Below the blades of a turbomolecular pump, this rotor compresses the gas further by dragging it along fixed grooves and then round a ring channel, at 60,000 rpm and up to 100 °C; 2,000 are needed a year, each balanced once for life. Heights are from the underside of its lowest disc: two grooved stators, 9 mm thick with a 52 mm eye, start at 3.9 and 17.2 mm inside 128 mm rings, and a channel plate with a 60 mm bore lies at -0.25 mm, its channel 9 mm wide at radius 44 mm and narrowed at one place to a slot 4 mm wide and 3 mm deep. The rotor grips a 17.065 mm steel shaft with 0.049 to 0.065 mm of interference, stands on a collar at -3 mm and meets the upper rotor at 38.75 mm, and the motor below reaches up to -4.25 mm.

Three 116 mm discs, 3.5 mm thick, run 0.4 mm from the stators, so both faces of each stator pump. Their rims move at 364 m/s. A plain disc with a small bore then sees about 0.83 x 2,810 x 364² = 310 MPa, over the yield of 6061 (275 MPa) and under that of 7075 (about 500 MPa).

At that stress a 17 mm bore could open by 310 / 71,700 x 17 = 0.07 mm and lose its grip. The hub therefore ends in a 30 mm neck, which grows little at speed and keeps its grip.

Sixty teeth under the lowest disc drive the gas round the channel. They are 3.2 mm wide, to pass the 4 mm slot with 0.4 mm each side. Hanging below the disc, they would pull it out of flat, and a 52 mm heel offsets that.

The teeth are milled after turning, and twelve M3 holes take balance screws.

CAD program (build123d, mm):

```python
"""Drag rotor."""

from math import cos, radians, sin, tan
from build123d import *

EDGE = 0.4
PLATE_Z = 64
PLATE_T = 9
REGEN_GAP, DRAG_GAP, DISC_D, DISC_T, DISCS, DRAG_HUB_D, DISC_FILLET = 0.25, 0.4, 116, 3.5, 3, 42, 2
HEEL_D, HEEL_FILLET = 52, 2.3  # this boss under the lowest disc offsets the pull of its teeth, and keeps it flat within 0.02
DRAG_T = 9
DRAG_PITCH, DRAG_Z = DISC_T + DRAG_T + 2 * DRAG_GAP, PLATE_Z + PLATE_T + REGEN_GAP
TEETH, TOOTH_R, TOOTH_W, TOOTH_H, TOOTH_GAP = 60, 44, 3.2, 3, 3.2  # lands of 9.5 seal the channel on both sides
ROTOR_Z = 108
DRAG_FIT_D = 17
NECK_D, NECK_Z = 30, 4  # the rotors meet in slim necks, which hardly grow at speed and keep their grip on the shaft
TRIM_HOLES = 12
TRIM_TAP = 6
TRIM_LOW_R = 16
TAP_DRILL = {3: 2.5, 5: 4.2, 8: 6.8}
RUN_OUT = 3
UP, OVER = (Align.CENTER, Align.CENTER, Align.MIN), Rot(180, 0, 0)


def polar(r, angle):
    return r * cos(radians(angle)), r * sin(radians(angle))


TRIM_LOW = [Pos(*polar(TRIM_LOW_R, (k + 0.5) * 360 / TRIM_HOLES), -TOOTH_H) * OVER for k in range(TRIM_HOLES)]


def section(*points):
    """Half the section of a turned piece."""
    with BuildSketch(Plane.XZ) as half:
        Polygon(*[(d / 2, z) for d, z, *_ in points], align=None)
        for d, z, size in (p for p in points if len(p) == 3):
            chamfer(half.vertices().sort_by_distance((d / 2, z))[0], size)
    return half.sketch


def drilled(d, depth, thread=None, tapped=0, point=140):
    """A blind hole down from z = 0, with its thread at the major diameter."""
    mouth = [(d, -tapped), (thread, -tapped), (thread, 0)] if thread else [(d, 0)]
    with BuildPart() as hole:
        revolve(section((0, 0), (0, -depth - d / 2 * tan(radians(90 - point / 2))), (d, -depth), *mouth), Axis.Z)
    return hole.part


def tapped(size, depth, point=140):
    return drilled(TAP_DRILL[size], depth + RUN_OUT, size, depth, point)


hub, inner, outer = (DISCS - 1) * DRAG_PITCH + DISC_T + DISC_FILLET + 1, 2 * TOOTH_R - TOOTH_W, 2 * TOOTH_R + TOOTH_W
with BuildPart() as rotor:
    Cylinder(DRAG_HUB_D / 2, hub, align=UP)
    with Locations(*[(0, 0, k * DRAG_PITCH) for k in range(DISCS)]):
        Cylinder(DISC_D / 2, DISC_T, align=UP)
    fillet(rotor.edges().filter_by(GeomType.CIRCLE).group_by(SortBy.RADIUS)[0].sort_by(Axis.Z)[:-1], DISC_FILLET)
    Cylinder(NECK_D / 2, ROTOR_Z + NECK_Z - DRAG_Z, align=UP)
    with Locations(OVER):
        Cylinder(HEEL_D / 2, TOOTH_H, align=UP)
    fillet(rotor.edges().filter_by(GeomType.CIRCLE).group_by(Axis.Z)[1].sort_by(SortBy.RADIUS)[0], HEEL_FILLET)
    with Locations(Pos(0, 0, -TOOTH_H) * OVER):
        CounterSinkHole(DRAG_FIT_D / 2, DRAG_FIT_D / 2 + EDGE, counter_sink_angle=90)
    add([place * tapped(3, TRIM_TAP) for place in TRIM_LOW], mode=Mode.SUBTRACT)
    with BuildSketch():
        Circle(outer / 2)
        Circle(inner / 2, mode=Mode.SUBTRACT)
        with PolarLocations(TOOTH_R, TEETH, 180 / TEETH):
            Rectangle(2 * TOOTH_W, TOOTH_GAP, mode=Mode.SUBTRACT)
    extrude(amount=-TOOTH_H)

result = rotor.part
```
